In the first stage of a two-stage planetary gearbox, this part carries three planets on 6 mm hardened pins, 18 mm from the axis and 120° apart, and drives the next stage's sun, whose 15.06 mm ground shank enters it by 7 mm from the front. It turns at 750 rpm inside a toothed ring with tips on 52.6 mm, has no bearing of its own, and must float between a thrust washer in front and the planets' shims behind. The motor shaft's 8 mm tip reaches 0.9 mm into its bore from behind, and the circlip on that shaft, 14 mm across, lies level with its rear face, so the bore must stay open there. It passes 3.4 N m, or up to 7.6 N m in a jam, when each planet loads its pin with 140 N at 6.6 mm from the rear face; it runs in grease, and we need 1,000 a year.

With no bearing, the part only has to be flat, balanced and true in its hole pattern. A plain turned disc of C45 does that, with the three pin holes reamed in one set-up so that the planets share the load.

The disc is 50 mm across, which leaves 1.3 mm to the ring's tooth tips for floating. Its thickness of 9 mm covers the sun's 7 mm shank and gives the pins a long grip. In a jam a pin sees 140 × 6.6 / 21.2 = 44 MPa.

The pin holes are 5.97 mm for a press fit, with 4 mm of metal outside them and 7.5 mm inside. The 15 mm bore has a 0.5 mm lead-in at the front and grips the shank by interference alone, without a key. At the full 0.06 mm the bore yields a little, so the joint must be torque-tested on samples.

CAD program (build123d, mm):

```python
"""First carrier. Its front face lies on z = 0, and z runs to the rear."""

from math import cos, radians, sin
from build123d import *

EDGE, LEAD_IN = 0.3, 0.5  # broken edges; chamfers of spigots, seats and shaft ends
TIGHT = 0.03
NEEDLE_BEARING_BORE = 6  # shaft diameter, inside the needles
NEEDLE_BEARING_OD = 10  # outside diameter, once pressed in
NEEDLE_BEARING_L = 8  # width
NEEDLE_CUP = (NEEDLE_BEARING_BORE, NEEDLE_BEARING_OD, NEEDLE_BEARING_L)  # HK0608
MODULE = 1
SUN_TEETH, PLANET_TEETH = 18, 18
ORBIT = MODULE * (SUN_TEETH + PLANET_TEETH) / 2
FIRST_ANGLES = (0, 120, 240)
CARRIER_D = 50
FIRST_CARRIER_T = 9
PIN_D = NEEDLE_CUP[0]
PIN_HOLE = PIN_D - TIGHT
SUN_HUB_D = 15


def polar(radius, angle, z=0):
    return Vector(radius * cos(radians(angle)), radius * sin(radians(angle)), z)


FIRST_CARRIER_OUTSIDE = [(CARRIER_D, 0, EDGE), (CARRIER_D, FIRST_CARRIER_T, EDGE)]
FIRST_CARRIER_INSIDE = [(SUN_HUB_D, 0, LEAD_IN), (SUN_HUB_D, FIRST_CARRIER_T, EDGE)]


def chamfered(outline, bore=False):
    """An outline's corners as (radius, z), each chamfer as two of them. End faces run away from a bore, and toward the axis from an outside."""
    corners = [Vector(d / 2, z) for d, z, *_ in outline]
    face = Vector(1 if bore else -1, 0)
    around = [corners[0] + face, *corners, corners[-1] + face]
    points = []
    for (_, _, *size), before, corner, after in zip(outline, around, corners, around[2:]):
        points += [corner + (other - corner).normalized() * size[0] for other in (before, after)] if size else [corner]
    return [(p.X, p.Y) for p in points]


def half_section(outside, inside=None):
    """The sketch that a turned piece is revolved from."""
    bore = chamfered(inside, bore=True) if inside else [(0, outside[0][1]), (0, outside[-1][1])]
    with BuildSketch(Plane.XZ) as section:
        Polygon(*chamfered(outside), *reversed(bore), align=None)
    return section.sketch


with BuildPart() as carrier:
    revolve(half_section(FIRST_CARRIER_OUTSIDE, FIRST_CARRIER_INSIDE), Axis.Z)
    with Locations(*[polar(ORBIT, a) for a in FIRST_ANGLES]):
        Hole(PIN_HOLE / 2)

result = carrier.part
```
